Each driven wheel of a small vehicle is pressed to the floor by a coil spring between its swing arm and the chassis. One seat is needed at either end of the spring.

- Spring: 34 mm outside, 4 mm wire, closed ends; 495 N at rest and up to 590 N.
- The faces of arm and chassis are 66 mm apart at rest, where the spring must be 60 mm long.
- The arm tilts by up to 10° from that position.
- The arm's top face is only 26 mm wide. Both faces have an M5 thread on the spring's axis.
- The tyre runs 25 mm to one side of that axis.
- The same piece should serve at both ends: 400 a year.
- Floor dust and damp cleaning.

The 6 mm between gap and spring, shared by two seats, makes each flange 3 mm thick. It is 36 mm across, so the whole coil rests on it and the tyre stays 7 mm away.

On the narrow arm about a third of the coil lies beyond the support, or some 98 N a side. With a lever of 2 mm that bends the flange with about 5 MPa, so 6061 is ample. Anodising protects it from damp.

A 25 mm spigot goes into the spring's 26 mm bore and keeps the coil centred as the arm tilts. It rises 5 mm above the flange. Its straight flank is 3.5 mm high, beyond the wire's middle at 2 mm, and a 1.5 mm chamfer leads the spring on. A 5.5 mm hole takes the M5 screw, whose head lies on the spigot inside the spring. All of it is round, so it is turned.

The model, in build123d:

```python
"""Spring seat."""

from build123d import *

SPRING_D = 34
SPRING_WIRE = 4
SEAT_T, SEAT_H = 3, 8
CLEAR = {2.5: 2.9, 3: 3.4, 4: 4.5, 5: 5.5, 6: 6.6, 8: 9, 12: 13}


def half_section(points):
    """A turned outline through (r, z); a third number rounds that corner, or chamfers it if negative."""
    with BuildSketch(Plane.XZ) as section:
        Polygon(*[p[:2] for p in points], align=None)
        for r, z, size in (p for p in points if len(p) > 2):
            corner = section.vertices().sort_by_distance((r, z, 0))[0]
            fillet(corner, size) if size > 0 else chamfer(corner, -size)
    return section.sketch


SEAT_SECTION = [(CLEAR[5] / 2, 0), (SPRING_D / 2 + 1, 0), (SPRING_D / 2 + 1, SEAT_T), (SPRING_D / 2 - SPRING_WIRE - 0.5, SEAT_T), (SPRING_D / 2 - SPRING_WIRE - 0.5, SEAT_H, -1.5), (CLEAR[5] / 2, SEAT_H)]

with BuildPart() as part:
    revolve(half_section(SEAT_SECTION), Axis.Z)

result = part.part
```
